- Upper half of a robot's round head, and what people see first; a camera ball tilts behind it.
- Datum: head's centre; x left, y back, z up, mm. Outside radius 47, shared with the bowl.
- Bowl: seam z 0, with a lip Ø91.6 and 1.4 high, which stops in front at y -34.8. Its four screw seats at (±30, ±23) end at z 15; 2 mm screws stand 6.4 out of them. In front it is cut away to radius 22.1 about z 8. At the back its arch, radius 11.7 about z -5.1, rises past the seam.
- Ball: radius 43, x ±20.3, tilting 0 to 50 degrees up about x. Lens Ø14 in front; a sensor 23 degrees above it stands out to radius 43.5.
- Speaker: Ø28, glued inside on the right, centred where the outside is at z 14.3.
- Load: a 100 N hand on top. No screws may show.
- 50,000 a year.

People see this piece first, so it is black ABS from a polished mould, which gives a gloss without paint. The wall is 2.2 mm, and the dome draws upward off its core; one slide forms the slot and another the speaker holes.

The slot is 36 mm wide and runs from about 11 degrees below level to 74 above, with round ends. Its lower end dips under the seam, so the dome carries a chin of radius 22 mm that keeps the whole slot in one piece. Around the slot the wall thickens inward to radius 43.7, which leaves 0.7 mm to the ball. Under the seam the inside runs straight down instead, to draw off the core: there the gap grows to 1.7 mm at the slot's foot, and the chin thins to 1.0 mm at its lower edge. A hollow 0.45 mm deep lets the sensor pass at full tilt.

Thirty-seven holes of 1.3 mm open 49 mm² for the speaker, and two ribs place it front to back. Nothing in the dome sets its height, so a jig must hold it while it is glued: its lower edge hangs 1 mm below the seam, close inside the bowl's lip.

The screw posts are cored right up into the wall, and tied to it by ribs half its thickness, so that no sink marks show. A rebate takes the bowl's lip. The 100 N load is to be tested.

CAD program (build123d, mm):

```python
"""Dome."""

import math
from functools import cache
from build123d import *

DRAFT = 0.75
PILOT = 1.6
BOSS = 4.2
HEAD_R = 47
HEAD_WALL = 2.2
ROOM_R, RIM_R = HEAD_R - HEAD_WALL, 43.7
SLOT_ENDS, SLOT_HALF = (11, 52), 22.5  # degrees above level of the end arcs' centres; half the opening angle
CHIN_R, CHIN_Z = 22, 8
BROW_R, BROW_AT = 11.7, -5.1  # the bowl's arch at the back
GRILLE_Z, GRILLE_PITCH, GRILLE_D = 14.3, 2.8, 1.3
DOME_SCREW, DOME_POST_Z = (30, 23), 15
SPEAKER_D = 28
TILT = 50
PIR_RISE = 4.8
PIR_RELIEF = (12, 0.45)  # radius and depth of the hollow under the slot's rim that the ball's sensor enters at full tilt
LAMP_Z = 15.5
LAMP_BOARD_Y = -31
ADD, CUT, KEEP = Mode.ADD, Mode.SUBTRACT, Mode.INTERSECT
UP = (0, 0, 1)
DOWN = (0, 0, -1)
LEFT = (1, 0, 0)
BACK = (0, 1, 0)
FRONT = (0, -1, 0)
BOTH, SLOT_WAY = (1, -1), (0, -2, 1)
ON_BASE = (Align.CENTER, Align.CENTER, Align.MIN)


def lean(length, degrees=DRAFT):
    """How far a drafted face leans over its length."""
    return length * math.tan(math.radians(degrees))


def peg(at, way, d, length, draft=DRAFT, mode=ADD):
    """A round boss or hole, d across at its start, that widens by its draft on its way."""
    with Locations(Plane(at, z_dir=way)):
        if draft:
            Cone(d / 2, d / 2 + lean(length, draft), length, align=ON_BASE, mode=mode)
        else:
            Cylinder(d / 2, length, align=ON_BASE, mode=mode)


def post_core(at, way, within):
    """A screw post's pilot, cored on up to the curved wall, so that no lump sinks the gloss face over it."""
    with BuildPart() as core:
        peg(at, way, PILOT + 0.06, 20, -0.5)
        add(globe(within, SLOT_WAY), mode=KEEP)
    return core.part


def block(xs, ys, zs, mode=ADD):
    """A box between two values of each coordinate."""
    with Locations((min(xs), min(ys), min(zs))):
        Box(*(abs(b - a) for a, b in (xs, ys, zs)), align=Align.MIN, mode=mode)


def pad(at, way, across, size, length, taper=DRAFT, radius=0, mode=ADD):
    """A rectangular rib or pocket that narrows by its taper on its way; size is measured across."""
    with BuildSketch(Plane(at, x_dir=across, z_dir=way)) as outline:
        RectangleRounded(*size, radius) if radius else Rectangle(*size)
    extrude(outline.sketch, length, taper=taper, mode=mode)


def mirrored(half):
    """A symmetric outline from its corners on the plus side."""
    return [*half, *[(-u, v) for u, v in reversed(half)]]


@cache
def globe(r, pole=LEFT):
    """A sphere about the origin, with its poles on this line."""
    with BuildPart() as ball:
        with Locations(Plane((0, 0, 0), x_dir=BACK if pole == UP else Vector(pole).cross(Vector(UP).cross(Vector(pole))) * -1, z_dir=pole)):
            Sphere(r)
    return ball.part


def slot_body(near, far):
    """The round-ended slot, as a cone swept about the tilt axis; near and far are (half width, distance from the centre)."""
    (a, b), (low, high) = (near, far), SLOT_ENDS
    with BuildPart() as slot:
        for angle, way in ((low, 1), (high, -1)):
            out = Vector(FRONT).rotate(Axis.X, -angle)
            with BuildSketch(Plane((0, 0, 0), x_dir=LEFT, z_dir=Vector(LEFT).cross(out))) as half:
                Polygon((0, a[1]), a, b, (0, b[1]), align=None)
            revolve(half.sketch, Axis((0, 0, 0), out * -way), 180)
        with BuildSketch(Plane((0, 0, 0), x_dir=LEFT, z_dir=Vector(LEFT).cross(out))) as whole:
            Polygon(*mirrored([a, b]), align=None)
        revolve(whole.sketch, Axis.X, high - low)
    return slot.part


@cache
def dome_room():
    """The dome's inside, with the thickened rim round the slot; under the seam it runs straight down behind the chin."""
    (r, depth), pir = PIR_RELIEF, Vector(0, LAMP_BOARD_Y - PIR_RISE, LAMP_Z).rotate(Axis.X, -TILT).normalized()
    with BuildPart() as rim:
        add(slot_body((21.1, 37), (41, 46.3)))
        add(globe(RIM_R, SLOT_WAY), mode=CUT)
        add(Pos(pir * (RIM_R + depth - r)) * globe(r), mode=CUT)
    with BuildPart() as room:
        add(globe(ROOM_R, SLOT_WAY))
        add(rim.part, mode=CUT)
        block((-50, 50), (-50, 50), (-50, 0), CUT)
        peg((0, 0, 0), DOWN, 2 * RIM_R, 30, 0.6)
    return room.part


DOME_SCREWS = [(u * DOME_SCREW[0], v * DOME_SCREW[1]) for u in BOTH for v in BOTH]


@cache
def make_dome():
    with BuildPart() as room:
        add(dome_room())
        # Screw posts, each tied to the wall by a rib of half its thickness, and the ribs that place the speaker front to back
        for x, y in DOME_SCREWS:
            peg((x, y, DOME_POST_Z), UP, BOSS - 0.1, 15, 0.5, CUT)
            pad(Vector(x, y, DOME_POST_Z + 1) + Vector(x, y).normalized() * 3.5, UP, (x, y, 0), (4, HEAD_WALL / 2), 8, -0.5, mode=CUT)
        for way in BOTH:
            pad((-42, way * (SPEAKER_D / 2 + 0.8), 25), DOWN, LEFT, (8, 1.3), 19, 0.5, mode=CUT)
    with BuildPart() as rebate:  # takes the bowl's lip
        peg((0, 0, 0), UP, 2 * ROOM_R + 2.2, 1.6, -2)
        block((-50, 50), (-50, -35), (-1, 3), CUT)
    with BuildPart() as dome:
        block((-50, 50), (-50, 50), (0, 50))
        peg((0, 0, CHIN_Z), FRONT, 2 * CHIN_R, 50, 0)
        add(globe(HEAD_R, SLOT_WAY), mode=KEEP)
        add(room.part, mode=CUT)
        add(slot_body(*((lean(w, SLOT_HALF), w) for w in (35, 50))), mode=CUT)
        add(rebate.part, mode=CUT)
        peg((0, 30, BROW_AT), BACK, 2 * BROW_R + 0.2, 20, 0, CUT)
        add([post_core((x, y, DOME_POST_Z), UP, HEAD_R - 0.75 * HEAD_WALL) for x, y in DOME_SCREWS], mode=CUT)
        # Speaker grille
        with BuildSketch(Plane.YZ.offset(-HEAD_R)):
            with Locations((0, GRILLE_Z)):
                for ring in range(4):
                    with PolarLocations(ring * GRILLE_PITCH, max(6 * ring, 1), 90):
                        Circle(GRILLE_D / 2)
        extrude(amount=12, mode=CUT)
    return dome.part


result = make_dome()
```
